Contact pressure in our 630 A knife switch comes from two springs a pole, and I'd like you to design that spring. Each has to press both copper blades inward with about 65 N, year after year, on metal that runs warm.

The blades stand upright, side by side. Their outer faces are 10 mm apart when closed on the contact and 9.6 mm when open. Each blade has 2.5 mm holes as seats, 23 mm behind its front edge, at 30 and 45 mm above the crossbar. Two steel carriers between the blades steady each spring through 4.2 mm holes, 32.6 mm in front of the seats.

The spring moves with the blades. Stay within 30 mm of the pole's centre plane on both sides, because earthed links begin 38.7 mm out and need 8 mm of air. We use 30,000 a year.

Warm copper loses its spring, so the force comes from a C-shaped ring of spring steel wire that reaches round the blades' front edges. A wire former makes it in one pass.

The wire is 3 mm. At the back of the bow the moment is 65 N x 32.6 mm = 2,120 N mm, over 2.65 mm³ that is 800 MPa, a normal level for spring wire. The bow has a centreline radius of 17 mm. It passes through the carriers' holes and takes 18.5 mm each side of centre, well within the room.

Both ends curl back on a 6 mm radius so that the tips meet the blades square. Fitted, the tips are 8.8 mm apart and sit 0.6 mm deep in their seats. A 0.8 mm chamfer points them to find the 2.5 mm holes.

The former closes the tips about 3 mm further than they sit, an estimate still to be tested. Against that, the 0.4 mm between open and closed changes the force little. The ring is baked after zinc plating, against hydrogen cracking.

CAD program (FreeCAD, mm):

```python
"""Ring spring."""

from math import cos, radians, sin
import FreeCAD as App
import Part
from FreeCAD import Vector

RING_WIRE = 3
RING_R = 17
RING_HOOK, RING_HOOK_R, RING_TIP, RING_POINT = 29, 6, 4.4, 0.8  # pointed tips, turned square to the blades

x = (RING_R - RING_HOOK_R) * sin(radians(RING_HOOK))
hook_centre = Vector(RING_HOOK_R, x, 0)
bow_centre = Vector(RING_HOOK_R + (RING_R - RING_HOOK_R) * cos(radians(RING_HOOK)), 0, 0)
clockwise = Vector(0, 0, -1)

circle = Part.Circle(Vector(0, x, 0), Vector(0, 1, 0), RING_WIRE / 2)
section = Part.Face(Part.Wire(circle.toShape()))
hook = section.revolve(hook_centre, clockwise, RING_HOOK)
bow = section.rotated(hook_centre, clockwise, RING_HOOK).revolve(bow_centre, clockwise, 360 - 2 * RING_HOOK)
tip = section.extrude(Vector(0, RING_TIP - x, 0))

origin, across = Vector(0, 0, 0), Vector(0, 1, 0)
ring = bow.multiFuse([hook, tip, hook.mirror(origin, across), tip.mirror(origin, across)]).removeSplitter()
ends = [
    e for e in ring.Edges
    if abs(abs(e.CenterOfMass.y) - RING_TIP) < 0.01 and e.BoundBox.YLength < 0.01
]
ring = ring.makeChamfer(RING_POINT, ends)

result = ring
Part.show(result)
```
